A carriage is raised by four Tr24 x 5 steel screws, right-handed, and each needs a nut. The screws are geared together, but nobody will match their threads in angle. The fitter must be able to turn each nut until it takes its share and then lock it at that point. The carriage is a 12 mm steel plate; take its underside as z = 0. Around each screw it has a hole of 35.5 and four curved slots for M6 bolts from above, on a 52 circle, each sweeping 45 degrees. At the bottom of travel the screw's collar reaches z = −29; at the top the screw ends at z = 28. Load: 5.1 kN down, now and then 2 kN up. Strokes of 50 mm, several an hour, greased, indoors. Yearly need: 800.

Locking at any angle is the real question. The slots sweep 45 degrees, so I put eight M6 threads on the 52 circle, 45 degrees apart. Wherever the nut stops, one thread lies under each slot and four bolts go in.

The flange sits under the carriage, so the load presses it home and the bolts see only the 2 kN upward and the thread's torque. It is 64 across and 10 thick. The body is 34 across in the 35.5 hole, so the nut can settle on its own screw before it is bolted.

Phosphor bronze runs well on steel. The nut is turned, with the thread cut in the same setting as the flange's face to keep them square. The thread is 36 long, less 3 of chamfer at each end: six turns of 169 mm² carry 5.1 kN at about 5 MPa, low enough for slow, greased strokes. The body ends at z = 26, still on the screw at the top.

The model, in CadQuery:

```python
"""Lift nut."""

import math
import cadquery as cq

CARRIAGE_Z = 240
SCREW_TEETH = 40
GEAR_W = 20
GEAR_Z = 183
NUT_BORE = 19
NUT_ROOT = 24.5
LEAD = 5
THREAD_TIP = 1.8
THREAD_ANGLE = 30
NUT_D, NUT_L, NUT_FLANGE_D, NUT_FLANGE_T, NUT_SCREW_CIRCLE = 34, 26, 64, 10, 52
NUT_HOLES = 8  # each of the carriage's slots spans one pitch of these, so a nut is bolted at whatever turn it bears
GEAR_TOP = GEAR_Z + GEAR_W
SCREW_TURN = 180 / SCREW_TEETH


def half_section(*points):
    """Half of a turned piece, from (diameter, z) points."""
    return cq.Workplane("XZ").polyline([(d / 2, z) for d, z in points]).close()


def thread_turn(root_d, open_d):
    """One turn of the trapezoidal groove, right-handed, starting on +x at z = 0."""
    mouth = THREAD_TIP / 2 + abs(open_d - root_d) / 2 * math.tan(math.radians(THREAD_ANGLE / 2))
    groove = half_section((root_d, -THREAD_TIP / 2), (open_d, -mouth), (open_d, mouth), (root_d, THREAD_TIP / 2))
    return groove.sweep(cq.Wire.makeHelix(LEAD, LEAD, root_d / 2), isFrenet=True, transition="transformed", clean=False)


def lift_nut_blank():
    return (
        half_section((NUT_BORE, -NUT_FLANGE_T), (NUT_FLANGE_D, -NUT_FLANGE_T), (NUT_FLANGE_D, 0), (NUT_D, 0), (NUT_D, NUT_L), (NUT_BORE, NUT_L))
        .revolve(360, (0, 0, 0), (0, 1, 0))
        .faces(">Z").edges(cq.selectors.RadiusNthSelector(-1)).chamfer(0.8)
        .edges(cq.selectors.RadiusNthSelector(-1)).chamfer(0.8)
        .edges(cq.selectors.RadiusNthSelector(0)).chamfer(3)
    )


NUT_PHASE = (GEAR_TOP - CARRIAGE_Z + LEAD / 2 - LEAD * SCREW_TURN / 360) % LEAD  # where the nut's groove crosses +x

groove = thread_turn(NUT_ROOT, NUT_BORE - 0.4)
nut = (
    lift_nut_blank()
    .faces("<Z").workplane(origin=(0, 0, 0))
    .polarArray(NUT_SCREW_CIRCLE / 2, 0, 360, NUT_HOLES)
    .hole(6)
)
for z in range(-NUT_FLANGE_T - 2 * LEAD, NUT_L, LEAD):
    nut = nut.cut(groove.translate((0, 0, z + NUT_PHASE)), clean=False)

result = nut
```
